This shell closes the front of a toy quadcopter from above and must show the pilot which end is front. Datum: aircraft centre, heights from the seam with the lower shell. Two arms point 45° left and right of straight ahead. On each arm:
- rotor axis at 110 mm, with a 7.2 mm bearing tube up to height 17
- motor axis at 94, can 8.5 mm across, top at 16.8, leads looping 3.5 mm above it; the can runs hot
- rim of 18.2 mm radius round the rotor axis, 18.4 mm wide at station 78
- 1.7 mm screws from below: one at 44 (joint at height 8), two at 92.5, ±7.3 (joint at 0), this pair carrying 0.8 N of lift
- a guard's 1.7 mm screw at 123.2, seat at height 6, and its 1.8 mm pegs 13.5 mm from the rotor axis at ±52°.

The rear shell butts 4 mm behind centre at the seam, on a face that leans 3° forward as it rises. Keep it light; 100,000 a year.

The shell has to be light, curved and a different colour from the rear, so it's moulded in white ABS and needs no paint. Walls are 0.95 mm at the rim and 1.1 mm at the crown.

Each motor stands higher than the arm, so a hollow tower, 12 mm across at its top, covers it and leaves room for the leads. Four slots let the heat out. They're open through the top, so the mould needs no side cores. A rib inside the tower ends 0.3 mm above the can and keeps the motor from backing out of its gear.

A raised deck surrounds the bearing tube, with a 7.5 mm hole that clears it. Screw bosses hang from the roof to the given joints, with 1.2 mm pilots. The guard gets a flat seat with its own boss and two peg holes, so one screw is enough to hold it.

CAD program (CadQuery, mm):

```python
"""Canopy."""

import math
import cadquery as cq

ARM = 110
RIM_WALL = 0.95
CROWN_WALL = 1.1
DRAFT = 0.6
BLEND, ROOT_BLEND = 0.5, 0.3  # inside corners of the aircraft: between walls; at the root of a rib or boss
ARMS = {"front left": -45, "rear left": 45, "rear right": 135, "front right": -135}  # as the pilot names them
ARM_ROWS = [  # station of the crown and of the rim, half width; height and fullness above; depth and fullness below
    (0, 25.5, 25.5, 24.5, 2.2, 27.5, 2.8),
    (20, 33, 19.7, 23, 2.2, 27, 2.8),
    (41, 46, 14.8, 19, 2.1, 24, 2.7),
    (62, 63, 10.7, 15, 2.2, 15, 2.4),
    (78, 78, 9.2, 12, 2.3, 10.7, 2.5),
    (90, 90, 11, 11, 2.2, 11, 2.9),
    (100, 100, 15.2, 12.3, 2.2, 11.7, 3.2),
    (ARM, ARM, 18.2, 14, 2.2, 12.5, 3.3)]
RIDGE, RIDGE_END = 0.2, 5  # the crease along each arm's crown: its slope, and the row at which it has faded
CANOPY_EDGE = 4
CANOPY_LEAN = 3
TOWER_D, TOWER_TOP, TOWER_DRAFT = 12, 23, 4
TOWER_SLOTS = [(s * angle, low) for angle, low in ((135, 13.5), (45, 17)) for s in (-1, 1)]
DECK_W, DECK_TOP, ROOF = 11.4, 15.3, 1.6
TIP_LUG_OUT = 20
TIP_RIB_W = 2.6
TIP_RIB_TOP = 4.6
PILOT = 1.3
BOSS = 3.8
ROOT_SCREW = 44
ROOT_JOINT = 8
POD_SCREW = 92.5
POD_SCREW_OFF = 7.3
MODULE = 0.4
PINION_TEETH = 9
GEAR_TEETH = 71
CENTRES = MODULE * (PINION_TEETH + GEAR_TEETH) / 2
MOTOR_AT = ARM - CENTRES
MOTOR_L = 20
MOTOR_PLAY = 0.3
MOTOR_FACE = -3.2
TUBE_D = 7.2
GUARD_SPAN = 52
GUARD_SCREW_R = 13.2
GUARD_SEAT = 6
GUARD_PEG_R = 13.5


def tan(degrees):
    return math.tan(math.radians(degrees))


def polar(r, degrees):
    return r * math.cos(math.radians(degrees)), r * math.sin(math.radians(degrees))


def root_plane(x, y, root, tip):
    """A workplane at the height root that faces the tip."""
    return cq.Workplane(cq.Plane((x, y, root), (1, 0, 0), (0, 0, tip - root)))


def peg(x, y, root, tip, d, draft=DRAFT):
    """A round boss or hole, d across at its tip."""
    h = abs(tip - root)
    solid = cq.Solid.makeCone(d / 2 + h * tan(draft), d / 2, h) if draft else cq.Solid.makeCylinder(d / 2, h)
    return solid.moved(cq.Location(root_plane(x, y, root, tip).plane))


def rib(x0, x1, y0, y1, root, tip, draft=DRAFT):
    """A rib, block or pocket with these sizes at its tip."""
    h = abs(tip - root)
    more = 2 * h * tan(draft)
    return (root_plane((x0 + x1) / 2, (y0 + y1) / 2, root, tip)
            .rect(abs(x1 - x0) + more, abs(y1 - y0) + more).extrude(h, taper=draft).val())


def oval(x, y, length, width, root, tip, draft=DRAFT, edge=0.0):
    """The same with round ends; edge rounds the top."""
    h = abs(tip - root)
    more = 2 * h * tan(draft)
    solid = root_plane(x, y, root, tip).slot2D(length + more, width + more).extrude(h, taper=draft)
    return (solid.faces(">Z").edges().fillet(edge) if edge else solid).val()


def turned(x, low, top, r_low, r_top, corner):
    """An upright cone with a rounded top edge."""
    cone = cq.Solid.makeCone(r_low, r_top, top - low, cq.Vector(x, 0, low), cq.Vector(0, 0, 1))
    return cq.Workplane(obj=cone).faces(">Z").edges().fillet(corner).val()


def cut_blended(body, features, radius):
    """Cuts one feature after the other, and rounds the corner at the root of each."""
    for feature in features:
        old = cq.Compound.makeCompound([*body.edges().vals(), *feature.Edges()])
        body = body.cut(cq.Workplane(obj=feature))
        root = [e for e in body.edges().vals()
                if e.Length() > 1 and old.distance(cq.Vertex.makeVertex(*e.positionAt(0.5).toTuple())) > 0.01]
        body = body.newObject(root).fillet(radius)
    return body


def on_arms(shapes, angles=tuple(ARMS.values())):
    return cq.Workplane().newObject([s.rotate((0, 0, 0), (0, 0, 1), a) for a in angles for s in shapes])


def between(rows, t):
    """The row at t on a smooth curve through the rows; the first and the last only give its direction."""
    k = min(int(t), len(rows) - 4)
    u = t - k
    return [b + u * (c - a + u * (2 * a - 5 * b + 4 * c - d + u * (3 * (b - c) + d - a))) / 2 for a, b, c, d in zip(*rows[k:k + 4])]


def ridge(t, side):
    """The slope on each side of the crown's crease."""
    return RIDGE * (side > 0) * min(1, 2 * math.sin(math.pi * min(t / RIDGE_END, 1)) ** 2)


def arm_point(t, angle, side):
    """A point of an arm's skin: t counts rows, angle runs from the rim to the crown, side is 1 above the seam and -1 below."""
    second, last = ARM_ROWS[1], ARM_ROWS[-2]
    rows = [(-second[0], second[2], second[1], *second[3:]), *ARM_ROWS, (2 * ARM - last[0], 2 * ARM - last[1], *last[2:])]
    crown, rim, half, *sizes = between(rows, t)
    high, full = sizes[:2] if side > 0 else sizes[2:]
    c, s = abs(math.cos(angle)), abs(math.sin(angle))
    reach = (c ** full + s ** full) ** (-1 / full)
    out = reach * c * (1 - 0.04 * high / half * reach * s * c)
    fall = ridge(t, side) * half * out * (1 - out) ** 2
    return cq.Vector(math.sqrt(crown ** 2 + (rim ** 2 - crown ** 2) * out ** 2), half * out, side * high * reach * s - fall)


def arm_section(t, side, inset):
    points, end = [], len(ARM_ROWS) - 1
    for k in range(11):
        angle = k * math.pi / 20
        p = arm_point(t, angle, side)
        outward = arm_point(min(t + 0.01, end), angle, side) - arm_point(max(t - 0.01, 0), angle, side)
        upward = arm_point(t, min(angle + 0.01, math.pi / 2), side) - arm_point(t, max(angle - 0.01, 0), side)
        p = p - upward.cross(outward).normalized() * (inset * side)
        x, y = ((p.x + p.y) / 2,) * 2 if t == 0 else (ARM if t == end else p.x, p.y)
        points.append(cq.Vector(x, y, p.z * (k > 0)) if k < 10 else cq.Vector(x * (t > 0), 0, p.z))
    step = points[10] - points[9]
    start = (arm_point(t, 0.001, side) - arm_point(t, 0, side)).normalized() * (points[1] - points[0]).Length
    finish = cq.Vector(step.x * (t == 0), step.y, -step.y * ridge(t, side))
    return cq.Edge.makeSpline(points, tangents=[start, finish], parameters=[float(k) for k in range(11)], scale=False)


def airframe(side, inset=0.0):
    """The X-shaped body above or below the seam: four lofted arms that end in round pods."""
    end = len(ARM_ROWS) - 1
    sections = [arm_section(end * k / 21, side, inset) for k in range(22)]
    arm = cq.Solid.makeLoft([cq.Wire.assembleEdges([s]) for s in sections])
    flank = cq.Workplane(obj=arm).faces("%BSPLINE").val()
    last, centre = sections[-1], cq.Vector(ARM, 0, 0)
    half = cq.Wire.assembleEdges([last, cq.Edge.makeLine(last.endPoint(), centre), cq.Edge.makeLine(centre, last.startPoint())])
    dome = cq.Solid.revolve(cq.Face.makeFromWires(half), 180, centre, cq.Vector(ARM, 0, -1))
    pod = cq.Workplane(obj=dome).faces("%REVOLUTION").val()
    faces = on_arms([flank, flank.mirror("XZ"), pod]).vals()
    rim = [e for f in faces for e in f.Edges() if e.Length() > 1 and abs(e.positionAt(0.5).z) < 1e-4]
    base = cq.Face.makeFromWires(cq.Wire.combine(rim, 1e-5)[0])
    return cq.Solid.makeSolid(cq.Shell.makeShell([*faces, base])).fix()


def deck(less, top):
    return oval(ARM - 7, 0, 14 + DECK_W - 2 * less, DECK_W - 2 * less, 6.5, top, 8, BLEND if less else 0.7)


def seat(width, floor):
    return oval(ARM + GUARD_SCREW_R + 3, 0, width + 6, width, 15, floor)


POD_SCREWS = [(POD_SCREW, s * POD_SCREW_OFF) for s in (-1, 1)]
GUARD_PEGS = [polar(GUARD_PEG_R, s * GUARD_SPAN) for s in (-1, 1)]
angles = (ARMS["front left"], ARMS["front right"])
y0 = -ARM
y1 = CANOPY_EDGE

keep = (cq.Workplane(origin=(-1.5 * ARM, y0, -20)).box(3 * ARM, y1 - y0, 60, centered=False)
        .rotate((0, CANOPY_EDGE, 0), (1, CANOPY_EDGE, 0), CANOPY_LEAN))
r, low = TOWER_D / 2, 5
foot = r + (TOWER_TOP - low) * tan(TOWER_DRAFT)
tower = turned(MOTOR_AT, low, TOWER_TOP, foot, r, 1.5)
bore = turned(MOTOR_AT, low, TOWER_TOP - ROOF, foot - RIM_WALL, r - RIM_WALL, 0.8)

room = (cq.Workplane(obj=airframe(1, RIM_WALL)).translate((0, 0, RIM_WALL - CROWN_WALL))
        .intersect(keep.translate((0, 1, 0)))
        .union(on_arms([bore, deck(RIM_WALL, DECK_TOP - ROOF)], angles)))
blended = [peg(ROOT_SCREW, 0, 22, ROOT_JOINT, BOSS - 0.3, 0.8), seat(6.8, GUARD_SEAT - CROWN_WALL)]
room = cut_blended(room, on_arms(blended, angles).vals(), ROOT_BLEND)
bosses = [*(peg(x, y, 18, 0, BOSS - 0.4, 0.8) for x, y in POD_SCREWS),
          rib(MOTOR_AT + 2.5, MOTOR_AT + 6.2, -0.5, 0.5, TOWER_TOP, MOTOR_FACE + MOTOR_L + MOTOR_PLAY),  # keeps the motor in mesh
          peg(ARM + GUARD_SCREW_R, 0, GUARD_SEAT, 0.4, BOSS - 0.4, 1), *(peg(ARM + x, y, 14, 6.2, 4.2, 1) for x, y in GUARD_PEGS)]
room = room.cut(on_arms(bosses, angles))

lug = oval(ARM + TIP_LUG_OUT - 3.3, 0, 5.6, TIP_RIB_W, 0, TIP_RIB_TOP, 2)
shell = (cq.Workplane(obj=airframe(1))
         .intersect(keep)
         .union(on_arms([tower, deck(0, DECK_TOP), lug], angles))
         .cut(room))
# slots that air the motor, the hole for the bearing tube, the guard's seat, pilot holes
slots = [rib(4.3, 8, -0.7, 0.7, TOWER_TOP + 1, floor).moved(cq.Location((MOTOR_AT, 0, 0), (0, 0, 1), a)) for a, floor in TOWER_SLOTS]
holes = [peg(ARM, 0, DECK_TOP - 2, DECK_TOP + 1, TUBE_D + 0.3, 0), seat(4.6, GUARD_SEAT),
         peg(ARM + GUARD_SCREW_R, 0, 0, GUARD_SEAT + 1, PILOT - 0.1, 0.7), *(peg(ARM + x, y, 13, 7.3, 2, 1) for x, y in GUARD_PEGS),
         peg(ROOT_SCREW, 0, ROOT_JOINT - 1, ROOT_JOINT + 8, PILOT - 0.1, 0.7), *(peg(x, y, -1, 6.5, PILOT - 0.1, 0.7) for x, y in POD_SCREWS)]
shell = shell.cut(on_arms(slots + holes, angles))

result = shell
```
